- Keeps two stacked solenoid valves, 14 g each, down in their cradle.
- The valves' flat top is 22 x 13 mm. Datum: its centre, x along the valves.
- Air tubes leave both ends of the valves at y = 0, below the top.
- Two screw bosses, level with the valves' top, stand at (16, -8) and (-16, 6), for 2.9 mm tapping screws.
- A second pair of valves in the product has its bosses at the mirrored places, (-16, -8) and (16, 6). One part should serve both.
- Foam under the valves is squeezed from 2 to 1.4 mm and pushes up. Allow 10 N in the middle, knocks included.
- Dry indoor air. 72,000 a year.

Bosses and valve top are level, so a flat bar from screw to screw is enough, with no bends. It crosses the valves at a slant because the bosses stand clear of the tubes on opposite sides.

Turned over, a flat bar becomes its own mirror image, so one part and one tool cover both pairs.

The bar is 8 mm wide, 1.5 mm thick and 43 mm long. With 10 N in the middle of the 35 mm between screws, the moment is 87 N mm. On a section modulus of 3 mm³ that is 29 MPa, and the bar sags by about 0.02 mm, so the foam stays squeezed. A plastic bar this thin would sag far more and creep.

The screw holes are 3.2 mm and leave 2.4 mm of steel to the edge, more than the thickness, so they punch cleanly. Galvanised strip needs no later coating, and at this volume a stamping tool pays.

The model, in build123d:

```python
"""Valve clamp."""

from build123d import *

CLEAR = 3.2
STACK_SCREWS = [(16, -8), (-16, 6)]
STACK_CLAMP_W = 8
PLATE_T = 1.5


def stack_clamp_outline():
    """Corners and their radii: a bar from one screw to the other."""
    a, b = map(Vector, STACK_SCREWS)
    r, along = STACK_CLAMP_W / 2, (b - a).normalized()
    across = Vector(0, 0, 1).cross(along)
    return [(*tuple(end + along * (u * r) + across * (v * r))[:2], r - 0.5) for end, u, v in ((a, -1, -1), (b, 1, -1), (b, 1, 1), (a, -1, 1))]


def rounded_polygon(corners):
    with BuildSketch() as outline:
        Polygon([c[:2] for c in corners], align=None)
        for x, y, radius in corners:
            if radius:
                fillet(outline.vertices().sort_by_distance((x, y, 0))[0], radius)
    return outline.sketch


with BuildPart() as clamp:
    extrude(rounded_polygon(stack_clamp_outline()), PLATE_T, dir=(0, 0, 1))
    with Locations(STACK_SCREWS):
        Hole(CLEAR / 2)

result = clamp.part
```
